At the tip of a palletizing robot, this housing joins a level wrist shaft to the drive that turns the gripper about a vertical axis, 160 mm in front of the shaft. Heights count from the shaft's axis. The shaft is 56 mm thick, with a key 16 mm wide and 125 mm long that stands 4 mm above it; it locates the housing between faces 72 mm to either side. The reducer's case seats from below at −30 mm, on a 124 mm pilot with sixteen M6 screws on 135 mm. The motor seats from above at +22 mm, on a 70 mm pilot with four M6 screws on 90 mm. Grease fills the reducer between them, and a cover stands over the motor, on four M6 screws 100 and 180 mm in front of the shaft and 63 mm to either side. A gauge sets the gripper's zero angle between the tool flange below and this housing, which takes its 6 mm pin from the front at −15 mm. Fast swings twist the housing about the shaft with up to 1.6 kN m. Weight here loads the whole arm. 300 a year.

Low weight at the arm's tip and a shape with two crossing bores point to a cored casting in A356, hardened to T6.

A barrel 96 across and 144 long surrounds the shaft, with 20 of wall, or about 16 over the keyway. The key's torque acts on a flank only 4 high, so the keyway runs the barrel's full length for a 125 key. The pressure is then about 130 MPa. T6 bears that, with a yield point of at least 165 MPa; as cast, A356 yields at about 90 and the key would work loose. Half the length would double the pressure, which cast aluminium does not bear.

In front, a round nose of radius 90 wraps the reducer. Its pilot and the motor's lie on one axis, with the gear between them. The reducer's pilot has a 30° lead-in so its O-ring is not cut, and the motor's face has a step for another. Grease goes in and air comes out through a threaded port on each side.

The top face also carries four threads for the cover. Cast bosses on the barrel give flat starts for the clamping holes. It is milled from four sides, the gauge's hole is drilled and reamed from a fifth, the front, and the keyway is broached.

The part in build123d (millimetres):

```python
"""Wrist housing."""

import math
from functools import cache
from typing import NamedTuple
from build123d import *

PITCH = {3: 0.5, 4: 0.7, 5: 0.8, 6: 1, 8: 1.25, 10: 1.5, 12: 1.75, 14: 2, 16: 2, 20: 2.5, 32: 1.5}
CENTRE = [(0, 0)]


class Cut(NamedTuple):
    """A round machined feature, from its mouth to its floor along the normal of a plane."""

    kind: str  # face, recess, seat (bored H7), ream (H7), hole, spot (flat floor), sink (90 degrees), thread, or a broken edge: rim (outside), brim (inside)
    d: float
    mouth: float
    floor: float
    at: list = CENTRE
    plane: Plane = Plane.XY
    open_d: float = 0  # what is open in its middle before it is cut
    through: bool = False
    sealed: bool = False  # an O-ring slides into it, over a lead-in of 30 degrees


def polar(radius, angle, about=(0, 0)):
    return about[0] + radius * math.cos(math.radians(angle)), about[1] + radius * math.sin(math.radians(angle))


def ring(d, count, first=0, about=(0, 0)):
    return [polar(d / 2, first + 360 * k / count, about) for k in range(count)]


def grid(x, y):
    return [(-x, -y), (x, -y), (x, y), (-x, y)]


def hub(x, y, radius):
    """An outline wraps round this circle."""
    return x, y, radius, 0


def corner(x, y, radius=0):
    """An outline turns at this point, rounded."""
    return x, y, 0, radius


def oblong(x0, y0, x1, y1, radius=0):
    return [corner(x0, y0, radius), corner(x1, y0, radius), corner(x1, y1, radius), corner(x0, y1, radius)]


def radial(angle, about=(0, 0)):
    """The plane of holes that point at an upright axis: its normal runs outward, and its y is the height."""
    return Plane(about, x_dir=polar(1, angle + 90), z_dir=polar(1, angle))


T_AXIS = (-160, 0)  # from the wrist pivot, seen from above
DRAFT, BLEND = 1.5, 3
STOCK = 4  # on cast faces that are machined
LEAD, SEAL_LEAD = 0.6, 2  # depth of broken edges and of the lead-in at seats and shaft ends, and where an O-ring enters
TOOLING_D = 7  # holes by which large pieces are screwed to the machine's table
BARREL_D, BARREL_HALF, BARREL_BORE = 96, 72, 56
WRIST_KEY = (16, 10, 125)  # DIN 6885 A
WRIST_KEYWAY = 32.3
T_OUTPUT_Z, T_CASE_SEAT, T_MOTOR_FACE = -62, 32, 84  # the last two from the output face; size 20 cycloidal reducer
NOSE_BOTTOM, NOSE_TOP = -50, T_OUTPUT_Z + T_MOTOR_FACE
NOSE = [hub(*T_AXIS, 90), corner(-10, -68, 8), corner(-10, 68, 8)]
NOSE_PAD = [hub(*T_AXIS, 83), corner(-57, -66, 24), corner(-57, 66, 24)]
COVER_SCREWS = [(x, y) for x in (-180, -100) for y in (-63, 63)]
T_GREASE_AT, T_GREASE_FACE = [(T_AXIS[0], 9)], 88  # inlet and vent
GAUGE_D = 6  # a gauge with two pins sets the zero of T between housing and tool flange
NOSE_POCKET = oblong(-76, -54, -46, 54, 10)  # from below
BARREL_BOSSES, BARREL_BOSS_D, BARREL_BOSS_TOP, NOSE_FLOOR = grid(36, 45), 14, 40, NOSE_BOTTOM + 6  # flats for the drill and the clamping screws
HOUSING_CUTS = dict(
    tooling_holes=Cut("hole", TOOLING_D + 1, BARREL_BOSS_TOP, NOSE_FLOOR, BARREL_BOSSES, through=True),
    underside=Cut("face", 190, NOSE_BOTTOM - STOCK, NOSE_BOTTOM, [T_AXIS]),
    case_room=Cut("recess", 148, NOSE_BOTTOM, T_OUTPUT_Z + T_CASE_SEAT, [T_AXIS], open_d=100),
    case_seat=Cut("seat", 124, T_OUTPUT_Z + T_CASE_SEAT, 4, [T_AXIS], open_d=56, sealed=True),
    case_threads=Cut("thread", 6, T_OUTPUT_Z + T_CASE_SEAT, T_OUTPUT_Z + T_CASE_SEAT + 17, ring(135, 16, 11.25, T_AXIS)),
    top=Cut("face", 230, NOSE_TOP + STOCK, NOSE_TOP, [T_AXIS]),
    o_ring_step=Cut("recess", 75.4, NOSE_TOP, NOSE_TOP - 1.5, [T_AXIS], open_d=56),
    motor_pilot=Cut("seat", 70, NOSE_TOP - 1.5, 4, [T_AXIS], open_d=56, through=True),  # 80 mm servo flange
    motor_threads=Cut("thread", 6, NOSE_TOP, NOSE_TOP - 10, ring(90, 4, 45, T_AXIS)),
    cover_threads=Cut("thread", 6, NOSE_TOP, NOSE_TOP - 12, COVER_SCREWS),
    gauge_hole=Cut("ream", GAUGE_D, 90, 80, [(0, -15)], radial(180, T_AXIS)),
    left_face=Cut("face", 104, BARREL_HALF + STOCK, BARREL_HALF, CENTRE, Plane.XZ),
    right_face=Cut("face", 104, -BARREL_HALF - STOCK, -BARREL_HALF, CENTRE, Plane.XZ),
    shaft_seat=Cut("seat", BARREL_BORE, BARREL_HALF, -BARREL_HALF, CENTRE, Plane.XZ, open_d=44, through=True),
)
for hand, side in (("left", 1), ("right", -1)):
    HOUSING_CUTS |= {f"{hand}_grease_spot": Cut("spot", 17.5, side * 90, side * T_GREASE_FACE, T_GREASE_AT, Plane.XZ),
                     f"{hand}_grease_thread": Cut("thread", 10, side * 90, side * 75, T_GREASE_AT, Plane.XZ),
                     f"{hand}_grease_way": Cut("hole", 6, side * 75, side * 34, T_GREASE_AT, Plane.XZ, through=True)}


def arcs(nodes, inset=0):
    """The arcs of an anticlockwise outline: centre, radius (negative where hollow), heading in, turn. Straights join them."""
    headings = [math.degrees(math.atan2(b[1] - a[1], b[0] - a[0]) + math.asin((a[2] - b[2]) / math.dist(a[:2], b[:2]))) for a, b in zip(nodes, nodes[1:] + nodes[:1])]
    found = []
    for k, (x, y, radius, rounding) in enumerate(nodes):
        heading, centre = headings[k - 1], (x, y)
        turn = (headings[k] - heading) % 360
        if not radius:
            turn = (turn + 180) % 360 - 180
            radius = math.copysign(rounding, turn)
            centre = polar(radius, heading + 90, polar(-radius * math.tan(math.radians(turn / 2)), heading, centre))
        found.append((centre, radius - inset, heading, turn))
    return found


def outline(nodes, inset=0):
    """The face inside an outline of hubs and corners."""
    points = [[polar(radius, heading - 90 + turn * share, centre) for share in (0, 0.5, 1)] for centre, radius, heading, turn in arcs(nodes, inset)]
    edges = []
    for (start, middle, end), following in zip(points, points[1:] + points[:1]):
        if math.dist(start, end) > 1e-4:
            edges.append(Edge.make_three_point_arc(start, middle, end))
        if math.dist(end, following[0]) > 1e-4:
            edges.append(Edge.make_line(end, following[0]))
    return Face(Wire(edges))


def slab(nodes, low, high, plane=Plane.XY, edge=0):
    """An outline extruded between two levels, with rounded edges."""
    with BuildPart() as part:
        extrude(plane.offset(min(low, high)) * outline(nodes), abs(high - low), dir=plane.z_dir)
        if edge:
            ends = part.faces().filter_by(plane).sort_by(Axis(plane.origin, plane.z_dir))
            fillet(ends[0].edges() + ends[-1].edges(), edge)
    return part.part


def drafted(nodes, low, parting, high, edge, inset=0):
    """An outline drawn both ways from a parting plane, with draft and rounded edges."""
    with BuildPart() as part:
        section = Plane.XY.offset(parting) * outline(nodes, inset)
        for level, way in ((high, 1), (low, -1)):
            if level != parting:
                extrude(section if way > 0 else -section, abs(level - parting) - inset, taper=DRAFT)
                fillet(part.faces().sort_by(Axis.Z)[-1 if way > 0 else 0].edges(), edge)
    return part.part


def disc(d, low, high, at=CENTRE, plane=Plane.XY, mode=Mode.ADD):
    with Locations(*[plane.location * Pos(x, y, (low + high) / 2) for x, y in at]):
        Cylinder(d / 2, abs(high - low), mode=mode)


def spun(points, at=CENTRE, plane=Plane.XY, mode=Mode.ADD):
    """A section of (radius, z) points or corners, revolved."""
    solid = Solid.revolve(Plane.XZ * outline([p if len(p) == 4 else corner(*p) for p in points]), 360, Axis.Z)
    add([plane.location * Pos(x, y) * solid for x, y in at], mode=mode)


def boss(d, root, top, at=CENTRE, plane=Plane.XY, mode=Mode.ADD, on=None):
    """A round cast boss, d across at its top, with draft, blended into the face that it stands on."""
    face = root if on is None else on
    r = d / 2 + abs(top - face) * math.tan(math.radians(DRAFT))
    foot = [(r, root)] if on is None else [(r + BLEND + 0.5, root), (r + BLEND, on), corner(r, on, BLEND)]
    spun([(0, root), *foot, (d / 2, top), (0, top)], at, plane, mode)


def machine(cuts):
    """Takes machined features out of the piece. Threads are plain, with the tap drill running on."""
    for c in cuts.values():
        r, down = c.d / 2, math.copysign(1, c.floor - c.mouth)
        wall = [(r, c.mouth), (r, c.floor)]
        if c.kind in ("rim", "brim"):
            free = LEAD if c.kind == "rim" else -LEAD
            spun([(r - free, c.mouth), (r + free, c.mouth), (r + free, c.floor + down * LEAD)], c.at, c.plane, Mode.SUBTRACT)
            continue
        if c.sealed:
            wall = [(r + SEAL_LEAD * math.tan(math.radians(30)), c.mouth), (r, c.mouth + down * SEAL_LEAD), (r, c.floor)]
        elif c.kind in ("seat", "ream"):
            wall = [(r + LEAD, c.mouth), (r, c.mouth + down * LEAD), (r, c.floor)]
        elif c.kind == "sink":
            wall = [(r, c.mouth), (1, c.mouth + down * (r - 1))]
        elif c.kind == "thread" and not c.through:
            core = r - PITCH[c.d] / 2
            wall += [(core, c.floor), (core, c.floor + down * 3 * PITCH[c.d])]
        point = 0.3 * c.d if c.kind in ("hole", "ream") and not c.through else 0  # the drill's
        spun([(0, c.mouth), *wall, (0, wall[-1][1] + down * point)], c.at, c.plane, Mode.SUBTRACT)


@cache
def housing_skin():
    end = BARREL_HALF + STOCK
    with BuildPart() as barrel:
        disc(BARREL_D, -end, end, plane=Plane.XZ)
        add(drafted(oblong(-BARREL_D, -end, BARREL_D, end, 10), -BARREL_D, 0, BARREL_D, 1), mode=Mode.INTERSECT)
    with BuildPart() as part:
        add(drafted(NOSE, NOSE_FLOOR, 0, NOSE_TOP - 1, 5))
        add(drafted(NOSE_PAD, 10, 10, NOSE_TOP + STOCK, 2))
        boss(168, -10, NOSE_BOTTOM - STOCK, [T_AXIS])
        add(drafted(NOSE_POCKET, NOSE_BOTTOM - STOCK, NOSE_BOTTOM - STOCK, -1, 6), mode=Mode.SUBTRACT)
        add(barrel.part)
        for top in (-BARREL_BOSS_TOP, BARREL_BOSS_TOP):
            boss(BARREL_BOSS_D, 0, top, BARREL_BOSSES)
        boss(50, 34, BARREL_D / 2 + 2)  # it stands on this pad to be milled
    return part.part


def housing_cores():
    with BuildPart() as part:
        spun([(0, -90), (55, -90), (58, 0), (31, 0), (29, 60), (0, 60)], [T_AXIS])
        spun([(0, -120), (23, -119), (23, 119), (0, 120)], plane=Plane.XZ)
    return part.part


with BuildPart() as part:
    add(housing_skin())
    add(housing_cores(), mode=Mode.SUBTRACT)
    machine(HOUSING_CUTS)
    add(slab(oblong(-WRIST_KEY[0] / 2, 0, WRIST_KEY[0] / 2, WRIST_KEYWAY), -BARREL_HALF, BARREL_HALF, Plane.XZ), mode=Mode.SUBTRACT)

result = part.part
```
